This is the moving front of a force sensor, to which users bolt their tools by ISO 9409-1-40-4-M6: four M6 on a 40 mm circle from 45°, a 25 mm centring, and a 6 mm dowel at 270°. Measured from the tool's face, the sensor's square hub meets it at 8 mm, with a 25 mm spigot 2 mm long and four M3 screws on a 31 mm circle from 22.5°; a fixed rim of 58 mm bore begins at 1 mm, a fixed web lies at 12 mm, and neither may be touched below the rated 300 N and 12 N m. Six stop pins with 3.2 mm noses reach in radially at 8.3 mm, from 7.5° on, to 25.8 mm from the axis, and a foam ring must seal the gap to the rim. The rated 12 N m take up 0.1 mm of the play round the pins, which may touch only beyond that. Plain 3.5 mm dowels in the pins' place clock the flange while it is screwed to the hub. One goes into each of 100 sensors a year.

Tools will be changed often on these threads, so the flange is 7075. It is a ring, turned first and then drilled, tapped and reamed.

At 57 mm outside it clears the rim by 0.5 mm. Its face stands 1 mm proud of the rim, so a tool wider than the flange still stays clear. One 25 mm bore centres the tool from the front and the hub from behind. M6 and M3 holes lie 22.5° apart, which leaves 3.7 mm of metal between them.

The plate is 8 mm thick, but the pins need metal further back. A skirt 5 mm thick runs on to 11.3 mm, still 0.7 mm short of the web. Its six 3.5 mm holes leave 0.15 mm round the pins. They are held to 0.04 mm in position, or a pin could touch below the rated load. A groove 2 mm deep and 3 mm wide holds the foam ring.

CAD program (build123d, mm):

```python
"""Tool flange. z = 0 is the front of the fixed rim, 1 mm behind the tool's face.

z runs into the sensor, so the angles run clockwise as seen from the tool."""

from math import cos, radians, sin
from build123d import *

PRESS = 0.02
LEAD_IN = 0.3
BODY_TURN = -22.5
HUB_BOLT_R = 15.5
SEAL_T = 3
SEAL_GROOVE = (53, 1.5)
TOOL_D, TOOL_T, TOOL_PROUD, TOOL_SKIRT = 57, 8, 1, (47, 10.3)
OVERLOAD_PINS = 6
OVERLOAD_X = 7.3
OVERLOAD_D = 3.5
OVERLOAD_NOSE = 3.2
TOOL_FACE = dict(circle=40, centring=25, spigot=4, dowel=6)  # ISO 9409-1-40-4-M6


def outline(corners):
    """A face through corners (u, v) or (u, v, radius)."""
    face = Face(Wire.make_polygon([c[:2] for c in corners]))
    if face.normal_at().Z < 0:
        return outline(corners[::-1])
    for u, v, *radius in corners:
        if radius and radius[0]:
            face = face.fillet_2d(radius[0], [face.vertices().sort_by_distance((u, v, 0))[0]])
    return face


def polar(radius, angle):
    return radius * cos(radians(angle)), radius * sin(radians(angle))


def circle_of(radius, count, start=0):
    return [polar(radius, start + 360 * k / count) for k in range(count)]


def facing(origin, z_dir, x_dir=None):
    """A place whose z points along z_dir."""
    return Plane(origin, x_dir=x_dir, z_dir=z_dir).location


def radial(radius, angle, z):
    """A place on a round piece's rim, looking outward."""
    return facing((*polar(radius, angle), z), (*polar(1, angle), 0))


def turned(profile):
    """The half section of a turned piece from (diameter, z) or (diameter, z, chamfer)."""
    face = outline([(d / 2, z) for d, z, *_ in profile])
    for d, z, *edge in profile:
        if edge:
            face = face.chamfer_2d(edge[0], edge[0], [face.vertices().sort_by_distance((d / 2, z, 0))[0]])
    return Plane.XZ * face


def groove(d, z, width):
    """The half section of a groove down to diameter d."""
    return turned([(d, z), (2 * d, z), (2 * d, z + width), (d, z + width)])


HUB_X = TOOL_T - TOOL_PROUD
OVERLOAD_ANGLES = [360 * (k + 0.5) / OVERLOAD_PINS for k in range(OVERLOAD_PINS)]
TOOL_PROFILE = [(TOOL_FACE["centring"], -TOOL_PROUD, 0.5), (TOOL_D, -TOOL_PROUD, LEAD_IN), (TOOL_D, TOOL_SKIRT[1], LEAD_IN), (*TOOL_SKIRT, LEAD_IN),
                (TOOL_SKIRT[0], HUB_X), (TOOL_FACE["centring"], HUB_X, 0.5)]
OVERLOAD_HOLES = [radial(TOOL_D / 2, a + BODY_TURN, OVERLOAD_X) for a in OVERLOAD_ANGLES]
TOOL_BOLTS, TOOL_DOWEL = circle_of(TOOL_FACE["circle"] / 2, 4, 45), polar(TOOL_FACE["circle"] / 2, 270)
TOOL_HUB_BOLTS = circle_of(HUB_BOLT_R, 4, 45 + BODY_TURN)

with BuildPart() as flange:
    revolve(turned(TOOL_PROFILE), Axis.Z)
    revolve(groove(*SEAL_GROOVE, SEAL_T), Axis.Z, mode=Mode.SUBTRACT)
    with Locations(*TOOL_BOLTS):
        Hole(3)  # M6
    with Locations(TOOL_DOWEL):
        Hole((TOOL_FACE["dowel"] - PRESS) / 2)
    with Locations(*TOOL_HUB_BOLTS):
        Hole(1.5)  # M3
    with Locations(*OVERLOAD_HOLES):
        Hole(OVERLOAD_D / 2, OVERLOAD_NOSE)

result = flange.part
```
